Please design the arm that carries a van's sliding door on a swivelling roller carriage. Take the carriage's pivot as origin, with x toward the door.

- Two M8 bolts come from above through the door's bracket, which lies on the arm: one at x = 155 mm, one at x = 77 mm and 2 mm off the axis, away from the roller. Nobody can hold a nut below.
- At the pivot, a steel hub passes through with a 13 mm spigot, a 16.5 mm collar above and a 15.5 mm rim below.
- The carriage comes within 14 mm of the pivot on the roller's side.
- A steel stop finger must stay permanently fast on the upper face, 15 to 50 mm from the pivot.

The roller pushes up 23 mm beyond the pivot and 26 mm to the side: 250 N in use, 500 N once without set. Height available is 7.5 mm. Expect road water. We make 30,000 a year and do not run high-strength strip.

The worst section is at the inner bolt, 100 mm from the load. I take S355 strip, which can be welded, 7 mm thick. The arm is 27.3 mm wide there, less the 8 mm hole, so 500 N bends it to 500 × 100 / (19.3 × 7² / 6) = 317 MPa. With torsion I estimate 346 MPa against 355: enough, but thin, and to be proved by test. At 6 mm, bending alone would pass 430 MPa, and there is no height for 8 mm.

The outline is blanked in a die. Two gently curved edges join a 13.8 mm radius at the door end to a 10.8 mm radius at the pivot. The small eye clears the carriage and still leaves 4.3 mm round the 13 mm bore. The bolts thread straight into the arm, through mouths countersunk to 8.6 mm. The upper edge is coined to a 1.5 mm round. Black paint goes on after the finger is welded, with threads and bore masked.

The part in CadQuery (millimetres):

```python
"""Arm: the pivot is its origin. Here x runs away from the door, so the bolts lie at minus x; y runs toward the roller."""

import cadquery as cq

ARM_T, ARM_L = 7, 155  # thickness; pivot to outer bolt
TIP_R, EYE_R = 13.8, 10.8  # the round ends
FRONT_R, BACK_R = 850, 3500  # the long edges
BOLT_D, BOLT_SINK = 8, 8.6  # ISO 261 M8 for the door bracket's bolts, as long as an ISO 4032 nut's thread
BOLTS = [(-ARM_L, 0), (-77, -2)]
ROLL_R = 1.5  # the rounded upper edge
SPIGOT_D = 13


def arm_edge(radius, side):
    """Where a long edge of that radius runs into the arm's round ends; side is 1 at the back, -1 in front."""
    to_tip, to_eye = radius + side * TIP_R, radius + side * EYE_R
    x = (to_tip**2 - to_eye**2 - ARM_L**2) / (2 * ARM_L)
    centre = cq.Vector(x, (to_eye**2 - x**2) ** 0.5)
    ends = ((cq.Vector(-ARM_L, 0), TIP_R), (cq.Vector(0, 0), EYE_R))
    return [(centre - end).normalized() * (side * r) + end for end, r in ends]


def arm_outline():
    front, back = arm_edge(FRONT_R, -1), arm_edge(BACK_R, 1)
    return (
        cq.Workplane("XY")
        .moveTo(front[0].x, front[0].y)
        .radiusArc(front[1], -FRONT_R)
        .threePointArc((EYE_R, 0), back[1])
        .radiusArc(back[0], BACK_R)
        .threePointArc((-ARM_L - TIP_R, 0), front[0])
        .close()
    )


arm = (
    arm_outline()
    .extrude(ARM_T)
    .faces(">Z")
    .edges()
    .fillet(ROLL_R)
    .faces(">Z")
    .workplane(origin=(0, 0, 0))
    .hole(SPIGOT_D)
    .pushPoints(BOLTS)
    .cskHole(BOLT_D, BOLT_SINK, 90)
)

result = arm
```
